- Hangs a worn pack and hip frame, 7 kg in all, from one shoulder of two. Allow 70 N for a jolt.
- Datum: the hip axis. The pack's plate has its front face 128 mm behind, with two 4 mm rivets at height 480, 66 and 90 mm from the middle.
- The shoulder's top is at height 540, and the chest about 150 mm ahead.
- In front it crosses a 38 mm chest strap centred at height 380. A narrower strap, sewn to its lower end, returns under the arm and does all the adjusting.
- On the right, a switch box with a 76 x 48 mm sewn flange sits between collarbone and chest.
- Eight a year; sweat and daily flexing.

The switch box decides the width. Its 48 mm flange needs a 50 mm strap to be sewn down on, and that width also spreads the load on the shoulder. Both sides use the same strap, so there is one piece to cut.

It is webbing, 1.5 mm thick. At the back it has two 4.3 mm holes, 24 mm apart and 12 mm from the end, for the rivets and their washers. At 70 N each hole bears 35 / (4 x 1.5) = 5.8 MPa on its rivet.

From there it runs up the plate, over the shoulder and down to the lower edge of the chest strap, and ends there. Between collarbone and chest about 108 mm lies straight, so the 76 mm flange sits flat. The strap has no buckle of its own, since its length is set at the return strap.

The part in CadQuery (millimetres):

```python
"""Shoulder strap."""

import math
import cadquery as cq

LAY = 0.05                          # between layers of cloth
WEBBING_T = 1.5
PLATE_T = 6
BEND_X = 36
BEND_R = 63
BACK_X = BEND_X + BEND_R
BELT_W = 38
BLOCK_T = 13
PACK_PLATE_T = 1.5
SPAR_T = 10
PACK_X = BACK_X + PLATE_T + BLOCK_T + SPAR_T + PACK_PLATE_T
CHEST_Z = 380
CHEST_X = -150
SHOULDER_W = 50
SHOULDER_T = WEBBING_T
SHOULDER_TOP = 540
SHOULDER_RIVETS = (480, 12)
SHOULDER_R, SHOULDER_X = (45, 90, 40), -5               # radii at the back, the collarbone and the chest, and the second's centre
RIVET_WASHER = (4.3, 9, 0.8)

LAYER = WEBBING_T + LAY
PLATE_FRONT_X = PACK_X - PACK_PLATE_T


def on_bend(bend, heading, offset):
    """The point of a bend (x, y, r) where the strap runs at this heading, offset outward from its mid-line."""
    x, y, r = bend
    return x + (r + offset) * math.sin(heading), y - (r + offset) * math.cos(heading)


def shoulder_strap():
    """From its rivets over the shoulder, and down across the chest strap and its tail; drawn from the side.
    From the hip axis x runs backward and y up; z = 0 is the strap's own middle, 78 mm from the wearer's."""
    x, front, (rear_r, top_r, chest_r) = PLATE_FRONT_X - SHOULDER_T / 2, CHEST_X - 2 * LAYER, SHOULDER_R
    rear = (x - rear_r, SHOULDER_TOP - rear_r, rear_r)
    top = (SHOULDER_X, SHOULDER_TOP - top_r, top_r)
    chest = (front + chest_r, CHEST_Z + BELT_W / 2, chest_r)
    start_y, end_y = SHOULDER_RIVETS[0] - SHOULDER_RIVETS[1], CHEST_Z - BELT_W / 2

    # heading of the straight run from the collarbone to the chest
    dx, dy = chest[0] - top[0], chest[1] - top[1]
    slope = (math.atan2(dy, dx) - math.asin((chest_r - top_r) / math.hypot(dx, dy))) % math.tau
    bends = [(rear, math.pi / 2, math.pi), (top, math.pi, slope), (chest, slope, 3 * math.pi / 2)]

    half = SHOULDER_T / 2
    profile = cq.Workplane("XY").workplane(offset=-SHOULDER_W / 2).moveTo(x + half, start_y)
    for bend, a, b in bends:
        profile = profile.lineTo(*on_bend(bend, a, half)).threePointArc(on_bend(bend, (a + b) / 2, half), on_bend(bend, b, half))
    profile = profile.lineTo(front - half, end_y).lineTo(front + half, end_y)
    for bend, a, b in reversed(bends):
        profile = profile.lineTo(*on_bend(bend, b, -half)).threePointArc(on_bend(bend, (a + b) / 2, -half), on_bend(bend, a, -half))
    strap = profile.lineTo(x - half, start_y).close().extrude(SHOULDER_W)

    rivets = (
        cq.Workplane("YZ", origin=(x, SHOULDER_RIVETS[0], 0))
        .pushPoints([(0, way * SHOULDER_RIVETS[1]) for way in (-1, 1)])
        .circle(RIVET_WASHER[0] / 2)
        .extrude(2 * SHOULDER_T, both=True)
    )
    return strap.cut(rivets)


result = shoulder_strap()
```
